Inside a servo, this shaft steadies the output gear from below and turns the position sensor with it. Take the gear's underside as zero. Upward, the gear offers a 1.41 mm seat, 2.9 mm deep, which opens into the horn screw's hole; the shaft is pressed 2.8 mm into it. Downward, another gear with a 1.45 mm bore spins on the shaft from 0.05 to 6.85 mm, and a plastic bearing of 1.45 mm follows from 6.9 to 8.3 mm.

The sensor's rotor lies from 8.55 to 11.55 mm down. It has a D-shaped hole, 1.45 mm round with its flat 0.47 mm from the axis, and on that flat a sprung finger, which stands 0.41 mm from the axis when free, below a 0.3 mm lead-in; the shaft must slide into it by hand. A stalled horn bends the shaft with 114 N mm at the gear's underside. Each of 300,000 servos a year takes one.

Bending decides the shape: the shaft stays fully round where the moment is high, with no groove or shoulder. At 1.43 mm it has 0.02 mm of play in both bores and 0.02 mm of grip in the gear. The section modulus is 0.287 mm3, so 114 N mm makes 400 MPa. Stainless 420 hardened to 52 HRC has ample strength for that.

The shaft is 15 mm long: 2.8 mm in the gear and 12.2 below, which passes right through the rotor. Its one flat is 4.0 mm long at the lower end, where almost no bending is left, and lies 0.45 mm from the axis.

That end has a 0.3 mm chamfer, deeper than the 0.265 mm the flat removes, so the point leads the flat past the finger. The upper end needs only 0.1 mm to start the press fit. Without shoulders, the blank can be ground in through feed.

The model, in build123d:

```python
"""Sensor shaft, upright with its lower end on z = 0; the output gear's underside is at z = 12.2."""

from build123d import *

UP = (Align.CENTER, Align.CENTER, Align.MIN)
RUNNING_PLAY = 0.02  # of the ground shaft in its bores
PIN_CHAMFER = 0.1
SHAFT_BORE = 1.45
SHAFT_D = SHAFT_BORE - RUNNING_PLAY
SHAFT_L = 15
SHAFT_FLAT, SHAFT_FLAT_L, SHAFT_POINT = 0.45, 4.0, 0.3  # at the lower end: a flat this far from the axis, which slides in the sensor's rotor; its top 0.1 stands in the plastic bearing

with BuildPart() as shaft:
    Cylinder(SHAFT_D / 2, SHAFT_L, align=UP)
    chamfer(shaft.edges().sort_by(Axis.Z)[-1], PIN_CHAMFER)
    # The point is deeper than the flat, and leads it in
    chamfer(shaft.edges().sort_by(Axis.Z)[0], SHAFT_POINT)
    with Locations((SHAFT_FLAT + SHAFT_D / 2, 0, 0)):
        Box(SHAFT_D, 2 * SHAFT_D, SHAFT_FLAT_L, align=UP, mode=Mode.SUBTRACT)

result = shaft.part
```
